- Base of a hand-pushed pallet wrapper; carries mast, handle, battery hood and castors. 150 a year, indoors.
- Datum: midway between the mast tubes, x forward.
- Castors: plates 100 × 80, M8 holes 80 × 60, centred at (−178, −203), (−178, 263) and (454, ±228); wheels trail by 30.
- Mast: M10 bolts at (−92, −107), (−5, −107), (−92, 70), (−5, 70), (112, 70).
- Handle posts, 50 square, at (−201, ±92), with cables inside.
- Hood: x −177 to 348, y 120 to 298, with electrical units beneath.
- A film carriage sinks past the base at 45° about (372, 14). It reaches 94 toward the mast, 82 away from it, 48 ahead and 362 back, out over the −y side. It may shift by 6, and 25 must then remain for fingers.
- The film reel on that axis is up to 170 across.
- Machine with film: 144 kg.

The base has to be flat, take many threads and let a carriage through. One 8 mm S235 plate does it: laser-cut, drilled and tapped in a jig, and powder-coated. The cores of the M3, M4 and M5 threads are drilled, since at 2.5 to 4.2 mm they are too narrow for a clean laser cut in this thickness. Eight millimetres gives the castors' M8 screws a full diameter of thread.

The slot is 94 + 31 + 85 + 31 = 241 mm wide, so 25 mm stays free after 6 mm of shift. On the side away from the mast the full reel sets the width, since it reaches 3 mm further than the carriage's 82 mm; a side at 82 + 31 = 113 mm from the reel's axis would leave it only 22 mm after the shift. The round end has a radius of 85 + 6 + 25 = 116 mm. A radius of 108 mm would pass inside the hood's square corner, which stands 109 mm from the axis, but a full reel would have only 23 mm there, and 17 mm after the shift, 8 mm too little for fingers. The slot's knees are rounded at 80 mm, which fits the short flank between round end and side.

The hood gives up that corner: its designer is asked to cut it off from (316, 120) to (348, 129), over the hood's full height. The hood then stands on the plate, about 1 mm from the slot's edge, and its sheet clears the fuse block's foot by 1 mm. Until it is cut, the square corner juts 7 mm over the slot and leaves a full reel only 109 − 85 − 6 = 18 mm, too little for fingers, so this plate must not go into use with the square hood.

The nose is an arc of 305 mm radius. The front castors' hole patterns are turned by 30°, which keeps their plates inside it; square to the machine, the corners would stick out.

The slot leaves a neck of 145 mm. A quarter of the weight, 353 N, on a wheel 286 mm away gives 101 N m, or 65 MPa. Cable holes are 18 and 28 mm.

The part in CadQuery (millimetres):

```python
"""Deck."""

import cadquery as cq
from math import atan2, cos, degrees, hypot, radians, sin, tan


def polar(r, angle, centre=(0, 0)):
    return (centre[0] + r * cos(radians(angle)), centre[1] + r * sin(radians(angle)))


def corners(x, y, centre=(0, 0)):
    return [(centre[0] + i * x, centre[1] + j * y) for i in (-1, 1) for j in (-1, 1)]


CLEAR = {3: 3.4, 4: 4.5, 5: 5.5, 6: 6.6, 8: 9, 10: 11}  # clearance holes, ISO 273
CASTOR_H = 128
CASTOR_HOLES = corners(40, 30)
CASTORS = [((-178, -203), 0, 195), ((-178, 263), 0, 180), ((454, -228), 30, 215), ((454, 228), -30, 245)]  # place, plate angle, fork angle
DECK_T = 8
DECK_TOP = CASTOR_H + DECK_T
DECK_REAR, DECK_SIDE, NOSE_X, NOSE_R = -232, -245, 330, 305
REEL, REEL_R, SKEW = (372, 14), 85, 45  # a full reel; slot and carriage lie at SKEW through its axis
SHEAR_GAP, CARRIAGE_PLAY = 25, 6  # ISO 13854 for fingers, between the slot and the tray or a full reel, and room for the slider's twist and the frame's tolerance
SLOT_GAP, SLOT_FLARE = SHEAR_GAP + CARRIAGE_PLAY, 30  # the slot widens from its round end at this angle, so that hood and hinge stay on the plate
SLOT_R, KNEE_R = REEL_R + SLOT_GAP, 80  # the knees are tighter than SLOT_R, which would use up the whole flank at the front
NEAR_BOLTS_Y, NEAR_BOLTS_X = -107, (-92, -5)
FAR_BOLTS_Y, FAR_BOLTS_X = 70, (-92, -5, 112)
TROUGH_SCREWS = [(-35, 168), (45, 168)]
MAST_BOLTS = [(x, NEAR_BOLTS_Y) for x in NEAR_BOLTS_X] + [(x, FAR_BOLTS_Y) for x in FAR_BOLTS_X]
TUBE_X = 95
RISER, RISER_D = (-75, -91), 18  # the carriage's cables pass here on their way up the mast
TRAY_OUTLINE = [(-362, -82), (-34, -82), (48, 0), (-46, 94), (-362, 94)]
BOARD_HOLES = corners(45, 35)
LIFT_BOARD = (252, 212)
HANDLE_X = -201
POST_Y = 92
HOOD_X = (-177, 348)
HINGES_Y = (163, 255)
HINGE_T = 8
HINGE_SCREWS_Y = (-22, 22)
HINGE_DECK_SCREW = 22
HINGE_AXIS = (HOOD_X[1] + HINGE_T, DECK_TOP + HINGE_T)
BATTERY_X = -30
BATTERIES_Y = 209
CLAMP_RODS = (-103, 103)
FUSE, CONTACTOR, TERMINALS, FUSE_BLOCK, RELAYS, EVALUATOR = (106, 256), (114, 168), (149, 256), (324, 166), (186, 252), (324, 252)
FUSE_SCREWS, CONTACTOR_SCREWS, TERMINAL_SCREWS, BLOCK_SCREWS, RELAY_SCREWS, EVALUATOR_SCREWS = ([(0, -y), (0, y)] for y in (29, 33, 32, 34, 36, 36))
HOOD_WAYS, WAY_D = [(165, 146), (165, 186)], 28  # cable ways through the deck
DECK_SCREWS = [(c[0] + x, c[1] + y) for c, holes in ((FUSE, FUSE_SCREWS), (CONTACTOR, CONTACTOR_SCREWS), (TERMINALS, TERMINAL_SCREWS), (FUSE_BLOCK, BLOCK_SCREWS),
                                                    (RELAYS, RELAY_SCREWS), (EVALUATOR, EVALUATOR_SCREWS)) for x, y in holes]
CASTOR_BOLTS = [polar(hypot(x, y), degrees(atan2(y, x)) + turn, at) for at, turn, _ in CASTORS for x, y in CASTOR_HOLES]
HINGE_YS = [y + dy for y in HINGES_Y for dy in HINGE_SCREWS_Y]


def fillet_corners(body, points, r):
    """Round the plate's upright edges at these points of its outline."""
    edges = [body.edges(cq.selectors.NearestToPointSelector((x, y, DECK_T / 2))).val() for x, y in points]
    return body.newObject(edges).fillet(r)


def around(centre, points):
    return [(centre[0] + x, centre[1] + y) for x, y in points]


def in_slot(x, y):
    """A point of the carriage's plan, on the deck."""
    return polar(x, SKEW, polar(y, SKEW + 90, REEL))


(tray_end, tray_front), (_, tray_back) = TRAY_OUTLINE[0], TRAY_OUTLINE[-1]
sides, flare = (tray_back + SLOT_GAP, min(tray_front - SLOT_GAP, -SLOT_R)), radians(SLOT_FLARE)  # in front a full reel reaches further than the tray
back, front = (polar(SLOT_R, SKEW + way * (90 - SLOT_FLARE), REEL) for way in (1, -1))
back_knee, front_knee = (in_slot((SLOT_R - abs(y) * cos(flare)) / sin(flare), y) for y in sides)
rear_knee = in_slot(tray_end - SLOT_GAP, sides[0])
mouth, tip = ((x + (side - y) / tan(radians(SKEW)), side) for (x, y), side in ((in_slot(0, SLOT_R), DECK_SIDE), (front_knee, -NOSE_R)))

deck = (
    cq.Workplane("XY")
    .moveTo(DECK_REAR, NOSE_R)
    .lineTo(DECK_REAR, DECK_SIDE)
    .lineTo(*mouth)
    .lineTo(*rear_knee)
    .lineTo(*back_knee)
    .lineTo(*back)
    .threePointArc(polar(SLOT_R, SKEW, REEL), front)
    .lineTo(*front_knee)
    .lineTo(*tip)
    .lineTo(NOSE_X, -NOSE_R)
    .threePointArc((NOSE_X + NOSE_R, 0), (NOSE_X, NOSE_R))
    .close()
    .extrude(DECK_T)
)
deck = fillet_corners(deck, (rear_knee, back_knee, front_knee), KNEE_R)
deck = fillet_corners(deck, (tip, mouth, (DECK_REAR, NOSE_R), (DECK_REAR, DECK_SIDE)), 3)

result = (
    deck.faces(">Z").workplane(origin=(0, 0, 0))
    .pushPoints(CASTOR_BOLTS).hole(8)
    .pushPoints(MAST_BOLTS).hole(CLEAR[10])
    .pushPoints([(HINGE_AXIS[0] + HINGE_DECK_SCREW, y) for y in HINGE_YS]).hole(5)
    .pushPoints(HOOD_WAYS + [(HANDLE_X, POST_Y), (-TUBE_X, 0)]).hole(WAY_D)
    .pushPoints([RISER, (HANDLE_X, -POST_Y)]).hole(RISER_D)
    .pushPoints([(BATTERY_X + x, BATTERIES_Y) for x in CLAMP_RODS]).hole(CLEAR[6])
    .pushPoints(DECK_SCREWS + TROUGH_SCREWS).hole(4)
    .pushPoints(around(LIFT_BOARD, BOARD_HOLES)).hole(3)
)
```
